- Hangs a swinging suspension arm under the deck of an indoor robot. Datum: the pivot's axis and the arm's middle plane.
- Deck: 5 mm aluminium; its underside is 67 mm above the axis. Screws can come from above.
- Arm: 70 mm wide and 20 mm thick, with a 1 mm bush flange at each side. It needs about 0.3 mm of play per side and swings 8.2 degrees each way.
- Pivot pin: 12 mm, free to slide endways at the outboard side; a 10 mm spigot, pulled tight at the inboard side.
- Loads at the pivot: 1,500 N upward on a sill, 400 N sideways in a skid.
- Room: dampers begin 42 mm ahead of and behind the axis; a wheel turns 46 mm outboard of the middle plane.
- Floor dirt and damp. 6,000 a year.

The sideways load decides the thickness, since one cheek may take all of it: 400 N x 65 mm = 26 N m at the web. A cheek 64 mm wide and 4 mm thick has 171 mm³ and sees 152 MPa. In 3 mm it would see 271 MPa, above S235's yield.

The bracket is one U from laser-cut sheet, 72.6 mm between the cheeks, which leaves the 0.3 mm of play. A welded bracket would distort where the two pivot holes must line up. The cheeks taper toward the pivot, where the bending is least, and end in rounded noses 14 mm below it.

The pivot holes, 12 and 10 mm, are reamed in line after bending, because bent sheet alone won't align them. Four M6 threads in the web take screws from above, and two 5 mm spring pins fix its position. Zinc plating keeps off rust.

The model, in build123d:

```python
"""Rocker bracket."""

from functools import cache
from build123d import *

FLOOR_Z = 33
FLOOR_T = 4
POST_L = 124
FLOOR_TOP = FLOOR_Z + FLOOR_T
DECK_Z = FLOOR_TOP + POST_L
SHEET_T = 2
BEND_R = 2
SIDES = (1, -1)


def both(*points):
    """Points at +x and at -x."""
    return [(s * p[0], *p[1:]) for s in SIDES for p in points]


def four(x, y):
    return both((x, y), (x, -y))


ROCKER_W = 70
ROCKER_T = 20
CASTOR_H = 84
PIVOT_Z = CASTOR_H + ROCKER_T / 2
PIVOT_D = 12
PIVOT_SPIGOT = 10
BUSH_FLANGE = 1
BRACKET_T = 4
BRACKET_L = 64
END_PLAY = 0.3
CHEEK_X = ROCKER_W / 2 + BUSH_FLANGE + END_PLAY
WEB_SCREWS = four(20, 22)
WEB_PINS = both((20, 0))
WEB_PIN_D = 5


def facing(point, way):
    """A place whose z axis points that way."""
    return Plane(point, z_dir=way).location


def prism(outline, plane, length, mode=Mode.ADD, taper=0):
    """Extrudes an outline from a plane, in the part being built."""
    with BuildSketch(plane) as sketch:
        add(outline)
    extrude(sketch.sketch, amount=length, dir=plane.z_dir, taper=taper, mode=mode)


def holes(places, d, length=40, mode=Mode.SUBTRACT):
    """Holes of that length, centred on the places."""
    with Locations(*places):
        Cylinder(d / 2, length, mode=mode)


def bend_radius(t):
    return max(BEND_R, t) if t <= 3 else 1.5 * t


def bent(points, t=SHEET_T):
    """The section of a bent strip. One face runs through the points, and the metal lies to their left."""
    corners = [Vector(p) for p in points]
    ways = [(b - a).normalized() for a, b in zip(corners, corners[1:])]
    turns = list(zip([ways[0], *ways], [*ways, ways[-1]]))
    other = [p + Vector(-(a + b).Y, (a + b).X) * (t / (1 + a.dot(b))) for p, (a, b) in zip(corners, turns)]
    inner = bend_radius(t)
    with BuildSketch() as section:
        Polygon(*[(p.X, p.Y) for p in corners + other[::-1]], align=None)
        for p, q, (a, b) in list(zip(corners, other, turns))[1:-1]:
            for corner, radius in zip((p, q), (inner + t, inner) if a.cross(b).Z > 0 else (inner, inner + t)):
                fillet(section.vertices().sort_by_distance(corner)[0], radius)
    return section.sketch


def across(points):
    """Places for holes along x."""
    return [facing(p, (1, 0, 0)) for p in points]


@cache
def bracket_blank():
    """A U that hangs from the deck, with the pivot's axis along x through the origin."""
    top, nose = DECK_Z - BRACKET_T - PIVOT_Z, 14
    with BuildPart() as bracket:
        prism(bent([(-CHEEK_X, -nose), (-CHEEK_X, top), (CHEEK_X, top), (CHEEK_X, -nose)], BRACKET_T), Plane.XZ.offset(-BRACKET_L / 2), BRACKET_L)
        with BuildSketch(Plane.YZ) as cheek:
            half = [(nose - 3, -nose), (BRACKET_L / 2, top - 14), (BRACKET_L / 2, top + BRACKET_T)]
            Polygon(*half, *[(-y, z) for y, z in half[::-1]], align=None)
            fillet(cheek.vertices().group_by(Axis.Y)[0], 10)
        extrude(amount=2 * CHEEK_X, both=True, mode=Mode.INTERSECT)
        holes([(*p, top) for p in WEB_SCREWS], 6, 3 * BRACKET_T)
        holes([(*p, top) for p in WEB_PINS], WEB_PIN_D, 3 * BRACKET_T)
    return bracket.part


with BuildPart() as bracket:
    add(bracket_blank())
    for s, d in zip(SIDES, (PIVOT_D, PIVOT_SPIGOT)):
        holes(across([(s * CHEEK_X, 0, 0)]), d, 3 * BRACKET_T)

result = bracket.part
```
